Two wrist axes of a robot start with the same pinion on the motor's shaft, so 3,000 are needed a year.

Measure from the motor's mounting face, into the gear case. The 30 mm shaft ends at 6 mm and has a plain bore of 18 mm, 30 mm deep. The driven wheel lies from 23 to 43 mm, with its axis 94 mm away. It has 80 teeth of module 2, pressure angle 20°, profile shift −0.3, each thinned by 0.05 mm. The mesh should have 0.1 mm of play.

In one of the two gear cases a larger wheel passes across the pinion's end at 68 mm. The motor gives 12 N m steadily, 32 N m at its peak, and turns at up to 4,500 rpm in both directions. Everything runs in oil. We can't grind tooth flanks.

With 94 mm between the axes, the wheel calls for 14 teeth and a shift of +0.3. That shift is welcome: at 20° a 14-tooth gear needs about +0.18 to escape undercutting.

The teeth run from 22 to 44 mm, 1 mm past the wheel at each end and 24 mm short of the crossing wheel. At 32 N m they carry 32 / 0.014 = 2.3 kN, about 1,040 MPa on the flanks, so I take 16MnCr5, case-hardened. They are hobbed before hardening and left so; afterwards only the seats are ground.

Behind the teeth is a 22 mm neck. It is smaller than the 24.2 mm root circle, so the hob runs out freely, and still large enough to stop against the end of the shaft.

The shank is 18.04 mm, shrunk into the 18 mm bore over 28 mm. That holds about 300 N m, so it needs no key.

The model, in CadQuery:

```python
"""Motor pinion."""

import math
import cadquery as cq

LEAD = 1  # lead-in chamfer of seats and spigots
SHRINK = 0.002  # interference of a gear's shrink fit, for each mm of its diameter
SOCKET = 18
SHAFT_END, SOCKET_DEPTH = 6, 30  # the shaft stands out so far, and takes the pinion's shank so deep
MODULE, TEETH, SHIFT, Z0, Z1 = 2, 14, 0.3, 22, 44  # z is measured from the motor's seat
PRESSURE, BACKLASH = math.radians(20), 0.05


def polar(r, angle):
    return r * math.cos(math.radians(angle)), r * math.sin(math.radians(angle))


def involute(a):
    return math.tan(a) - a


def shrunk(bore):
    """The shaft for a shrink fit."""
    return round(bore * (1 + SHRINK), 2)


base = MODULE * TEETH / 2 * math.cos(PRESSURE)
root = MODULE * (TEETH / 2 - 1.25 + SHIFT)
tip = MODULE * (TEETH / 2 + 1 + SHIFT)
core = root - 0.5
thick = (MODULE * (math.pi / 2 + 2 * SHIFT * math.tan(PRESSURE)) - BACKLASH) / (MODULE * TEETH) + involute(PRESSURE)


def half(r):
    """Half the angle of a tooth at a radius."""
    return math.degrees(thick - involute(math.acos(min(1, base / r))))


def toothed():
    """A ring of involute teeth; a tooth lies on +x."""
    radii = [base + (tip - base) * (k / 4) ** 1.5 for k in range(5)]
    ring = cq.Workplane("XY", origin=(0, 0, Z0)).moveTo(*polar(root, -half(base)))
    for k in range(TEETH):
        middle = 360 * k / TEETH
        up = [polar(r, middle - half(r)) for r in radii]
        down = [polar(r, middle + half(r)) for r in reversed(radii)]
        ring = (
            ring.lineTo(*up[0])
            .spline(up[1:], includeCurrent=True)
            .threePointArc(polar(tip, middle), down[0])
            .spline(down[1:], includeCurrent=True)
            .lineTo(*polar(root, middle + half(base)))
            .threePointArc(polar(root, middle + 180 / TEETH), polar(root, middle + 360 / TEETH - half(base)))
        )
    return ring.close().moveTo(0, 0).circle(core).extrude(Z1 - Z0)


# A pinion's shank, which is shrunk into the motor's shaft.
shank = shrunk(SOCKET) / 2
shank_end = SHAFT_END - SOCKET_DEPTH + 2
collar = 22 / 2
lead = LEAD / 2

body = (
    cq.Workplane("XZ")
    .polyline([
        (0, shank_end),
        (shank - lead, shank_end),
        (shank, shank_end + lead),
        (shank, SHAFT_END),
        (collar - lead, SHAFT_END),
        (collar, SHAFT_END + lead),
        (collar, Z0),
        (core, Z0),
        (core, Z1),
        (0, Z1),
    ])
    .close()
    .revolve(360, (0, 0, 0), (0, 1, 0))
)

result = body.union(toothed(), clean=False)
```
